One of these holds together, for good, the moving stack of an air pulse valve, and must let no air through the middle of it; 30,000 valves are built a year. Down from the underside of its head come a 1.5 mm stainless plate with a 5.2 mm hole, 1 mm of squeezed rubber with a 4.5 mm hole, a 3.5 mm nylon disc with a 5.2 mm hole, and a 1 mm stainless washer with a 5.3 mm hole; each piece varies a little in thickness, yet the stack must stay clamped with about 2 kN. Above the plate a spring of 14.6 mm inside diameter has to be kept central, and below the washer the part moves in a 22 mm bore, wetted by condensate.

The pieces vary in thickness, so a shouldered shank would clamp some stacks hard and others hardly at all. This shank is plain. A press squeezes the stack with 2 kN, and the tail is upset onto the washer wherever that lies, nominally 7 mm under the head.

The shank is 5 mm across: 2,000/19.6 = 102 MPa, which annealed stainless 304 bears while it is still soft enough to upset. It also matches the plate and washer, so condensate starts no corrosion between them. The rubber's 4.5 mm hole is stretched over the shank and seals there.

The tail spreads to 7.5 mm across and 2 mm high, well clear of the 22 mm bore. The head is 13.5 mm across and 2.5 mm high. It centres the spring with 0.55 mm to spare a side, and its 0.8 mm chamfer leads the spring on. The rivet is cold headed from wire.

The model, in OpenSCAD:

```openscad
// Rivet.

$fn = 96;

CLAMP_GAP = 1;
DISC_T = 3.5;
PLATE_T = 1.5;
RIVET_D = 5;
RIVET_HEAD_D = 13.5;
RIVET_HEAD_H = 2.5;
RIVET_HEAD_CHAMFER = 0.8;
UPSET_D = 7.5;
UPSET_H = 2;
UPSET_FILLET = 1;
RIVET_WASHER_T = 1;
RIVET_GRIP = PLATE_T + CLAMP_GAP + DISC_T + RIVET_WASHER_T;

eps = 0.01;

// The head, from the face under it.
module rivet_head() {
    rotate_extrude()
        polygon([
            [0, 0],
            [RIVET_HEAD_D / 2, 0],
            [RIVET_HEAD_D / 2, RIVET_HEAD_H - RIVET_HEAD_CHAMFER],
            [RIVET_HEAD_D / 2 - RIVET_HEAD_CHAMFER, RIVET_HEAD_H],
            [0, RIVET_HEAD_H]
        ]);
}

// The shank has no shoulder, so the tail is upset onto the squeezed stack, whatever its height
end = -RIVET_GRIP - UPSET_H;

module shank() {
    translate([0, 0, -RIVET_GRIP - eps])
        cylinder(d = RIVET_D, h = RIVET_GRIP + 2 * eps);
}

module upset() {
    translate([0, 0, end])
        rotate_extrude()
            polygon(concat(
                [[0, 0]],
                [for (i = [0:24])
                    let (a = -90 + i * 90 / 24)
                    [UPSET_D / 2 - UPSET_FILLET + UPSET_FILLET * cos(a),
                     UPSET_FILLET + UPSET_FILLET * sin(a)]],
                [[UPSET_D / 2, UPSET_H], [0, UPSET_H]]
            ));
}

union() {
    rivet_head();
    shank();
    upset();
}
```
